Four small vertical drives in each kiosk move cup lifts and shutters. Each needs a bracket that holds its stepper under the lead screw, so we need 480 a year.

Take the drive panel's face as y = 0, the lower end of the guide rail as z = 0 and the rail's middle as x = 0.
- The screw's axis is vertical, 35 mm in front of the panel. The longest screw stands 395 mm above the motor's face, and only the motor and the carriage's nut guide it.
- Motor: NEMA 17, 42 mm square, with a 22 mm pilot 2 mm high and four M3 threads on a 31 mm square. It hangs below the bracket, shaft up.
- The panel has M4 threads at x ±30, z −28.
- The bracket must stay below the rail.

The drive pushes with 75 N at most. With the power off, the motor's brake must hold 235 N along the screw. The place is dry but close to drinks. Screws must be reachable from the front with the motor fitted.

The load is a pull or push 35 mm off a flat panel, which suits a plain angle: 3 mm DC01, laser-cut, bent once and zinc-plated. One bend also needs no machining, but a press brake holds it only to about ±1°. That would put the top of a 395 mm screw 395 × tan 1° = 6.9 mm out, and can make it bind in its nut. So each bracket is checked on a square before plating, and set until the shelf is true within 0.2 mm over 50 mm. That leaves 1.6 mm at the top, which the slender screw takes by bending. Sideways, the play of the M4 panel screws in their 4.5 mm holes could lean it by another 395 × 0.5 / 60 = 3.3 mm, so the lead screw is set parallel to the rail before they are tightened.

The upright leg is 36 mm high and the shelf 58 mm deep, with its top 2 mm under the rail. The width of 78 mm comes from the panel screws. At x ±30 their heads clear the 42 mm motor by 5.5 mm, so a key goes straight in from the front.

The weakest section is the upright leg at its two 4.5 mm holes. At 235 N it sees 235 × 33.5 / (69 × 3² / 6) = 76 MPa, under the 140 MPa at which this steel may start to yield. In normal work, at 75 N, it is 24 MPa.

A 22.3 mm hole centres the motor on its pilot; the 3.4 mm screw holes only clamp.

The model, in OpenSCAD:

```openscad
// Motor bracket.

$fn = 96;

THICK = 3;
BEND_R = 4;
SCREW_OUT = 35;
NEMA_PITCH = 31;
NEMA_PILOT = 22;
BRACKET_W = 78;
BRACKET_H = 36;
BRACKET_OUT = 58;
BRACKET_DROP = 2;
BRACKET_PITCH = 60;
CLEAR_M3 = 3.4;
CLEAR_M4 = 4.5;

function arc(centre, r, start, end, steps = $fn / 4) =
    [for (k = [0 : steps])
        let (a = start + (end - start) * k / steps)
        centre + r * [cos(a), sin(a)]];

// The section of the folded strip: y to the right, z up.
module bent(out, drop, h, t, r) {
    centre = [-r - t, -drop - r - t];
    polygon(concat(
        [[0, -drop - h]],
        arc(centre, r + t, 0, 90),
        [[-out, -drop], [-out, -drop - t]],
        arc(centre, r, 90, 0),
        [[-t, -drop - h]]
    ));
}

// A round cutter through a sheet, centred on its face.
module pierce(d, length = 20) {
    cylinder(d = d, h = length, center = true);
}

module bracket() {
    difference() {
        rotate([90, 0, 90])
            linear_extrude(BRACKET_W, center = true)
                bent(BRACKET_OUT, BRACKET_DROP, BRACKET_H, THICK, BEND_R);

        translate([0, -SCREW_OUT, 0]) {
            pierce(NEMA_PILOT + 0.3);
            for (x = [-1, 1], y = [-1, 1])
                translate([x * NEMA_PITCH / 2, y * NEMA_PITCH / 2, 0])
                    pierce(CLEAR_M3);
        }

        for (x = [-BRACKET_PITCH / 2, BRACKET_PITCH / 2])
            translate([x, 0, -BRACKET_DROP - BRACKET_H + 10])
                rotate([90, 0, 0])
                    pierce(CLEAR_M4);
    }
}

bracket();
```
